A rod hangs below a drone's motor pod, carries a twin spray nozzle and feeds it. 600 a year.

Heights are above flat ground. The rod's top end seats at 323 mm in a mount, in a bore 12.1 mm wide and 14 deep. At its lower end it enters a bought nozzle body with a 12 mm push-in inlet. The body's collet grips 16 mm above the rod's end, and the nozzle tips reach 97 mm below that end.

Hang the nozzles well below the pod, but keep the tips at least 90 mm off the ground. The liquid is pesticide at up to 4 bar, about 0.6 litres a minute through each of two tips. Mechanics pull the nozzle body off for cleaning.

The mount and the nozzle body both want a 12 mm round, and liquid must run through it, so a length of tube is the whole design. I saw 12 × 9 mm 6061-T6 tube, turn its lower end, and anodise it against the spray mix. The plain top end is glued into the mount.

With the seat at 323 mm and 97 mm of nozzle below, the rod could be 136 mm long at most. I make it 120 mm, which leaves the tips 106 mm above the ground.

The collet needs something to catch, since 4 bar on a 12 mm bore pushes the nozzle body off with 0.4 × 113 = 45 N. A groove 2 mm wide and 11.2 mm across starts 16 mm above the end. It is only 0.4 mm deep, so 1.1 mm of wall remains. A 0.6 mm chamfer on the lower edge lets the rod enter the body's seal without cutting it.

The 9 mm bore is wide for 1.2 litres a minute, so the rod costs almost no pressure.

CAD program (build123d, mm):

```python
"""Drop rod. z = 0 is its top end, 323 mm above the ground, and the rod runs down from there to z = -120."""

from build123d import *

ROD_D = 12
ROD_BORE = 9
ROD_L = 120
ROD_GROOVE, ROD_GROOVE_W, ROD_GROOVE_Z = 11.2, 2, 16  # for the collet of the nozzle body


def make_ring(bore, outside, z0, z1):
    with BuildPart() as ring:
        with BuildSketch(Plane.XY.offset(z0)):
            Circle(outside / 2)
            Circle(bore / 2, mode=Mode.SUBTRACT)
        extrude(amount=z1 - z0)
    return ring.part


with BuildPart() as rod:
    with BuildSketch():
        Circle(ROD_D / 2)
        Circle(ROD_BORE / 2, mode=Mode.SUBTRACT)
    extrude(amount=-ROD_L)
    chamfer(rod.edges().group_by(Axis.Z)[0].sort_by(SortBy.RADIUS)[-1], 0.6)
    add(make_ring(ROD_GROOVE, ROD_D + 1, ROD_GROOVE_Z - ROD_L, ROD_GROOVE_Z + ROD_GROOVE_W - ROD_L), mode=Mode.SUBTRACT)

result = rod.part
```
